A hand lever at the back of a band saw lets off the blade's tension. Its bar links the hub on the cam's shaft to the grip. Distances are from the shaft's axis.

1. The hub is 30 mm in diameter. Its 14 mm cross socket ends 10 mm beyond the axis, and an M8 set screw meets the socket on the axis, at right angles to both bar and shaft. Seen from the rear with the bar pointing right, the screw comes in from above.
2. The grip's middle line is at 257 mm. It points rearward, parallel to the shaft, and is 102 mm long. Its flat floor has an 8.5 mm hole for an M8 screw.
3. A hand pulls with up to 150 N at the middle of the grip, through 180 degrees. The bar must neither turn in the hub nor slip out.
4. At 244 mm, a knob stands 20 mm in front of the bar's axis when the lever is tight.
5. Make 3,000 a year.

A pull of 150 N at the grip bends the bar most where it leaves the hub: 150 x 242 mm = 36 N m, or 138 MPa in 13.9 mm. Bright C45 bar of 14 mm carries that easily and leaves 13 mm to the knob in front.

The bar is 277 mm long. Its first 26 mm are turned to 13.9 mm, so that it slides into the 14 mm socket.

The hand pulls about 56 mm behind the bar's axis, so it also twists the bar with 150 x 0.056 = 8.4 N m. The set screw therefore presses on a milled flat, 10 mm long, which stops the bar from turning or slipping out.

At the far end a second flat, 25 mm long and 2 mm deep, gives the grip's floor a level seat. The M8 thread under it goes right through 12 mm of steel.

The model, in build123d:

```python
"""Lever bar."""

from build123d import *

UP = (0, 0, 1)
RIGHT = (1, 0, 0)
FRONT = (0, 1, 0)
ADD = Mode.ADD
CUT = Mode.SUBTRACT
LEVER_L = 257
LEVER_HUB_D = 30
LEVER_D = 14
LEVER_FIT = 13.9
LEVER_ENDS = (-10, LEVER_L + 10)
LEVER_FLAT = (LEVER_L - 15, -5)
LEVER_SEAT, LEVER_SEAT_HALF = 6, 5  # the flat under the set screw


def at(point, way=UP, turn=0):
    """A place whose z points the given way; its y stays upright, unless it is turned."""
    across = Vector(UP).cross(Vector(way))
    return Location(Plane(point, across if across.length else RIGHT, way)) * Rot(0, 0, turn)


def block(x0, x1, y0, y1, z0, z1, mode=ADD):
    with Locations((x0, y0, z0)):
        Box(x1 - x0, y1 - y0, z1 - z0, align=Align.MIN, mode=mode)


def boss(d, length, places, way=UP, mode=ADD):
    with Locations(*[at(p, way) for p in places]):
        Cylinder(d / 2, length, align=(Align.CENTER, Align.CENTER, Align.MIN), mode=mode)


def drill(d, depth, places, way=UP):
    boss(d, depth, places, way, CUT)


def figure(points, mode=ADD):
    """Adds a polygon to the sketch; a third number rounds that corner."""
    face = Face(Wire.make_polygon([p[:2] for p in points]))
    for p in points:
        if len(p) > 2:
            face = face.fillet_2d(p[2], [face.vertices().sort_by_distance(p[:2])[0]])
    add(face, mode=mode)


(x0, x1), (flat_x, flat_y), r, fit, step = LEVER_ENDS, LEVER_FLAT, LEVER_D / 2, LEVER_FIT / 2, LEVER_HUB_D / 2 + 1
with BuildPart() as part:
    with BuildSketch():
        figure([(x0, 0), (x0, fit - 1), (x0 + 1, fit), (step, fit), (step + 1, r), (x1 - 1, r), (x1, r - 1), (x1, 0)])
    revolve(axis=Axis.X)
    block(-LEVER_SEAT_HALF, LEVER_SEAT_HALF, -r, r, LEVER_SEAT, r, CUT)
    block(flat_x, x1, -r, flat_y, -r, r, CUT)
    drill(8, LEVER_D, [(LEVER_L, -r, 0)], FRONT)

result = part.part
```
